We buy a gearmotor and a stock sprocket that don't match in length, and need the part that makes up the difference.

The gearmotor's shaft is 40 mm in diameter. From its shoulder, which is 48 mm across, it is 79 mm long. The sprocket's hub is 40 mm long and 69 mm across, and must sit from 20 to 60 mm from the shoulder. A washer of 60 mm, pulled by an M12 bolt in the shaft's end, clamps the whole stack at 80 mm. The shaft's key is 12 mm wide, stands 3 mm proud and runs from 4 to 74 mm. The key carries the torque; your part only holds position.

One goes on each side of the sprocket, in a greasy, closed case. Four drives to a machine and 40 machines make 320 a year.

The space on each side of the hub is 20 mm, so one ring serves both places. It is turned from C45 bar and blackened, which is enough in a greasy case.

The outside is 58 mm. That covers the shaft's shoulder and stays within the end washer, so the clamping force runs straight through. The bore is 40.2 mm, to slide on by hand.

The key passes under both rings, so each has a keyway 12 mm wide through its length. It reaches 23.3 mm from the axis, 0.3 mm above the key, and leaves 4.9 mm of wall at its corners. Two rings and the hub add up to 80 mm, 1 mm more than the shaft, so the washer presses on the stack and not on the shaft's end. Chamfers of 0.5 mm keep burrs off the faces.

CAD program (CadQuery, mm):

```python
"""Drive spacer."""

import cadquery as cq

MOTOR_HUB = (69, 40)
DRIVE_SHAFT = 40
DRIVE_KEY = (12, 8, 70, 5)
DRIVE_SHAFT_L = 80
DRIVE_SPACER_L = (DRIVE_SHAFT_L - MOTOR_HUB[1]) / 2  # one on each side keeps the sprocket on the middle of its key


def section_of(outside, bore):
    """Half the section of a turned piece, from (diameter, z) along its outside and along its bore, both with z rising."""
    return cq.Workplane("XZ").polyline([(d / 2, z) for d, z in [*outside, *reversed(bore)]]).close()


def keyway_in_hub(key, d, length):
    width, height, _, depth = key
    return cq.Workplane("XY").box(d / 2 + height - depth + 0.3, width, length, centered=(False, True, False))


DRIVE_SPACER_OUTSIDE = [(57, 0), (58, 0.5), (58, DRIVE_SPACER_L - 0.5), (57, DRIVE_SPACER_L)]
DRIVE_SPACER_BORE = [(DRIVE_SHAFT + 1.2, 0), (DRIVE_SHAFT + 0.2, 0.5), (DRIVE_SHAFT + 0.2, DRIVE_SPACER_L - 0.5), (DRIVE_SHAFT + 1.2, DRIVE_SPACER_L)]

spacer = (
    section_of(DRIVE_SPACER_OUTSIDE, DRIVE_SPACER_BORE)
    .revolve(360, (0, 0, 0), (0, 1, 0))
    .cut(keyway_in_hub(DRIVE_KEY, DRIVE_SHAFT, DRIVE_SPACER_L))
)

result = spacer
```
